- Body of a servomotor inside a robot joint; it holds stator, front bearing and seal in line.
- Datum: mounting face on the shaft's axis, z toward the gears.
- Gear case: 36 mm bore, two M6 threads at 44 mm radius, 110° and 250°. The screws are put in from the motor's side.
- Stator: 70 mm outside, 85 mm stack from z −110 to −25, 6 mm of winding at each end.
- Front bearing 42 mm outside, z −17 to −5; shaft seal 30 mm outside, 7 mm long, its outer end at z 4.
- Rear shield: 70 mm spigot, from z −125 to −117, held by three M3 screws from the side, at z −121 and 70°, 190° and 310°.
- The motor goes in through an opening in the joint's wall. On the side away from the screws, its edge curves round the motor's axis at 38.75 mm; with the motor in place, that wall lies at z 14 to 36.
- Torque 4.6 N·m rated, 11.5 peak; no fan, closed in.
- 300 a year.

Stator, bearing and seal must share one axis, and almost every surface is round, so the housing is turned. I use 6061-T6 because there is no fan: the winding's heat has to leave through this wall and the mounting face.

The opening that it goes in through allows 77.5 mm, so the body is 76 mm. Round the 70 mm stator that leaves a 3 mm wall. It is just enough for the M3 screws that hold the rear shield, whose countersinks are 1.95 mm deep.

Inside, the bore steps down from 70 mm for the stator to 42 mm for the bearing and 30 mm for the seal. The bearing's seat has 0.03 mm of play, for bonding. Outside, a 36 mm spigot, 4 mm high, centres the motor on the gear case.

Two ears, 14 mm wide and 8 mm thick, reach out to the M6 screws. At 44 mm radius the peak torque is only 11.5 / 0.044 = 261 N. The pinion's teeth push the motor sideways much harder: at 8.5 mm radius and a pressure angle of 20°, with 11.5 / 0.0085 / cos 20° = 1440 N. Tightened to 10 kN each, two screws hold 0.15 × 20,000 = 3000 N by friction, which is more than both together, so two are enough.

CAD program (CadQuery, mm):

```python
"""Large motor housing."""

import math
import cadquery as cq

CHAMFER = 0.5
FIT = 0.04
BOND = 0.03
CLEARANCE = {3: 3.4, 6: 6.6}
SUNK_HEAD = {3: 6.7}
SUNK_BY = 0.3
BEARINGS = {"6004": (20, 42, 12)}

# The motor's flange lies on z = 0, and the shaft points up.
d = 76
spigot = (36, 4)  # diameter, height
screw = (6, 16, 44)  # thread, length, radius
ear = (14, 8, 5)  # width, thickness, fillet
seal = (20, 30, 7)
front = "6004"  # bearing
stack = (70, 48, 85)  # outside, bore, length
winding = 6  # its overhang at each end

MOTOR_EARS = (110, 250)
SHIELD_SPIGOT = 8
UNIT_LEADS = 155
SHIELD_SCREWS = (35, 155, 275)

lip_z = spigot[1] - seal[2]
front_z = lip_z - 2 - BEARINGS[front][2]
stack_top = front_z - 2 - winding
stack_z = stack_top - stack[2]
shield_top = stack_z - winding - 1
housing_end = shield_top - SHIELD_SPIGOT


def polar(radius, angle):
    return radius * math.cos(math.radians(angle)), radius * math.sin(math.radians(angle))


def around(radius, angles):
    return [polar(radius, angle) for angle in angles]


def motor_flange():
    """Round, with two ears, whose screws go in from the motor's side."""
    flange = cq.Workplane("XY").circle(d / 2).extrude(-ear[1])
    for angle in MOTOR_EARS:
        flange = flange.union(
            cq.Workplane("XY")
            .pushPoints([polar(screw[2] / 2, angle)])
            .slot2D(screw[2] + ear[0], ear[0], angle)
            .extrude(-ear[1])
        )
    flange = (
        flange.edges("|Z")
        .filter(lambda e: abs(e.Center().y) > 1 and math.hypot(e.Center().x, e.Center().y) < d / 2 + 0.01)
        .fillet(ear[2])
    )
    return flange.cut(cq.Workplane("XY").circle(d / 2 - 1).extrude(-ear[1]))


# Half section of the turned body: radius, z
outer_r = d / 2
spigot_r = (spigot[0] - FIT) / 2
seal_r = seal[1] / 2
lip_r = (seal[1] - 1) / 2
lip_edge = 0.2
bearing_r = (BEARINGS[front][1] + BOND) / 2
winding_r = (stack[0] - 3) / 2
stack_r = stack[0] / 2

body = (
    cq.Workplane("XZ")
    .polyline([
        (outer_r - CHAMFER, housing_end),
        (outer_r, housing_end + CHAMFER),
        (outer_r, 0),
        (spigot_r, 0),
        (spigot_r, spigot[1] - CHAMFER),
        (spigot_r - CHAMFER, spigot[1]),
        (seal_r + CHAMFER, spigot[1]),
        (seal_r, spigot[1] - CHAMFER),
        (seal_r, lip_z),
        (lip_r + lip_edge, lip_z),
        (lip_r, lip_z - lip_edge),
        (lip_r, lip_z - 2),
        (bearing_r, lip_z - 2),
        (bearing_r, front_z - 1 + CHAMFER),
        (bearing_r + CHAMFER, front_z - 1),
        (winding_r, front_z - 1),
        (winding_r, stack_top + CHAMFER),
        (winding_r + CHAMFER, stack_top),
        (stack_r, stack_top),
        (stack_r, housing_end + CHAMFER),
        (stack_r + CHAMFER, housing_end),
    ])
    .close()
    .revolve(360, (0, 0, 0), (0, 1, 0))
)

housing = body.union(motor_flange())

# Motor screw holes
housing = housing.cut(
    cq.Workplane("XY")
    .pushPoints(around(screw[2], MOTOR_EARS))
    .circle(CLEARANCE[screw[0]] / 2)
    .extrude(-ear[1])
)

# Shield screw holes, through the housing's wall
for angle in SHIELD_SCREWS:
    x, y = polar(d / 2, UNIT_LEADS + angle)
    radial = cq.Plane(origin=(x, y, shield_top - SHIELD_SPIGOT / 2), xDir=(0, 0, -1), normal=(x, y, 0))
    housing = (
        housing.copyWorkplane(cq.Workplane(radial))
        .pushPoints([(0, 0)])
        .cskHole(CLEARANCE[3], SUNK_HEAD[3] + 2 * SUNK_BY, 90, depth=(d - stack[0]) / 2 + 0.5)
    )

result = housing
```
